On top of a servo motor, a 7 mm power cable stands upright and its wires turn down through a slot 14 x 5.6 mm, centred 5.8 mm ahead of the cable's axis; this piece covers the place, guides the cable and keeps a 100 N tug from the joints inside. The flat under it is 46 mm wide, with two M3 threads 11.5 mm to each side and 4.5 mm ahead of the axis, and a rubber gasket of 18.2 x 17.6 x 1.8 mm, centred 1.25 mm ahead, lies on it. Crimped on the cable is a ferrule with a hexagon flange, 10 mm across flats and 0.8 thick, below a barrel 8.2 mm across and 4 long, and above that sits a rubber ring 3 mm long for a 9.2 mm bore. Height is limited to 20 mm; it must insulate, resist flame and stand 90 C, and 20,000 are made yearly.

Insulation, heat and a hollow shape point to an injection moulding in glass-filled, flame-retardant PBT.

The cable stands in a turret 16 mm high. From below, a hexagon pocket takes the ferrule's flange, so the cable cannot twist. The pocket ends at a shoulder 7.5 mm up with a 9.4 mm hole. The flange bears there on about 17 mm2, so 100 N presses with 6 MPa, which PBT carries easily. Above, the 9.2 mm bore squeezes the rubber ring under a 1.5 mm lip.

Ahead of the turret a hood 8 mm high, with a 2 mm roof, gives the wires room to turn down into the slot.

The base is 31 x 19.5 mm and 3 thick, wide enough for the two screws outside the gasket. The gasket's seat is 1.4 mm deep, so its 1.8 mm is squeezed by 0.4 when the base lands on the metal.

The model, in build123d:

```python
"""Power outlet."""

from build123d import *

CLEAR = {3: 3.4, 4: 4.5}
OUTLET_SCREW = (11.5, 4.5)  # across, ahead of the cable
OUTLET_W, OUTLET_BACK, OUTLET_FRONT, OUTLET_T = 31, 8.5, 11, 3
HOOD_W, HOOD_H = 16.6, 8
TURRET_D, TURRET_H, OUTLET_WALL = 15.6, 16, 2
TURRET_RINGS, RING_H, RING_STEP = 3, 2.6, 0.35
POWER_D = 7
TURRET_BORE, TURRET_LIP = 9.2, 1.5
BUSH_L = 3
FERRULE_AF = 10
FERRULE_L = 4
GASKET = (18.2, 17.6)
GASKET_SEAT = 1.4
FOOT = (Align.CENTER, Align.CENTER, Align.MIN)


def rounded_outline(points, plane=Plane.XY):
    """A closed outline; a third number rounds that corner."""
    with BuildSketch(plane) as sketch:
        Polygon(*[p[:2] for p in points], align=None)
        for u, v, radius in (p for p in points if len(p) == 3):
            fillet(sketch.vertices().sort_by_distance((u, v, 0))[0], radius)
    return sketch.sketch


def half_section(points):
    """Radii and heights, to revolve about z."""
    return rounded_outline(points, Plane.XZ)


def bore_stock(contour):
    return half_section([(0, contour[0][1]), *contour, (0, contour[-1][1])])


GASKET_Y = (OUTLET_FRONT - OUTLET_BACK) / 2
HOOD_Y = OUTLET_FRONT / 2 - 1.4
BUSH_H = TURRET_H - TURRET_LIP - BUSH_L
SHOULDER_H = BUSH_H - FERRULE_L  # the ferrule's flange pulls against this shoulder

rings = []
for k in range(TURRET_RINGS):
    r, high = TURRET_D / 2 - RING_STEP * k, TURRET_H - RING_H * (TURRET_RINGS - 1 - k)
    rings += [(r, high - RING_H if k else OUTLET_T), (r - 0.1, high, 0.2 if high < TURRET_H else 1.2)]
with BuildPart() as outlet:
    with BuildSketch():
        with Locations((0, GASKET_Y)):
            RectangleRounded(OUTLET_W, OUTLET_FRONT + OUTLET_BACK, 3.5)
    extrude(amount=OUTLET_T, taper=2)
    with BuildSketch(Plane.XY.offset(OUTLET_T)):
        with Locations((0, HOOD_Y)):
            RectangleRounded(HOOD_W, OUTLET_FRONT + 2, 2.5)
    extrude(amount=HOOD_H - OUTLET_T, taper=2)
    fillet(outlet.edges().group_by(Axis.Z)[-1], 1)
    revolve(half_section([(0, OUTLET_T), *rings, (0, TURRET_H)]), Axis.Z)
    with BuildSketch():  # room for the wires
        with Locations((0, HOOD_Y)):
            RectangleRounded(HOOD_W - 2 * OUTLET_WALL + 0.2, OUTLET_FRONT - 1.6, 1.2)
    extrude(amount=HOOD_H - OUTLET_WALL, taper=2, mode=Mode.SUBTRACT)
    with BuildSketch():  # seat of the gasket
        with Locations((0, GASKET_Y)):
            RectangleRounded(GASKET[0] + 0.2, GASKET[1] + 0.2, 2)
    extrude(amount=GASKET_SEAT, mode=Mode.SUBTRACT)
    with BuildSketch(Plane.XY.offset(SHOULDER_H)):  # keeps the ferrule from turning
        RegularPolygon(FERRULE_AF / 2 + 0.1, 6, major_radius=False)
    extrude(amount=-SHOULDER_H, taper=-1, mode=Mode.SUBTRACT)
    lip = TURRET_H - TURRET_LIP
    revolve(bore_stock([(TURRET_BORE / 2 + 0.1, SHOULDER_H), (TURRET_BORE / 2, lip), (POWER_D / 2 + 0.3, lip), (POWER_D / 2 + 0.2, TURRET_H)]), Axis.Z, mode=Mode.SUBTRACT)
    with Locations(*[(side * OUTLET_SCREW[0], OUTLET_SCREW[1]) for side in (-1, 1)]):
        Cylinder(CLEAR[3] / 2, OUTLET_T, align=FOOT, mode=Mode.SUBTRACT)

result = outlet.part
```
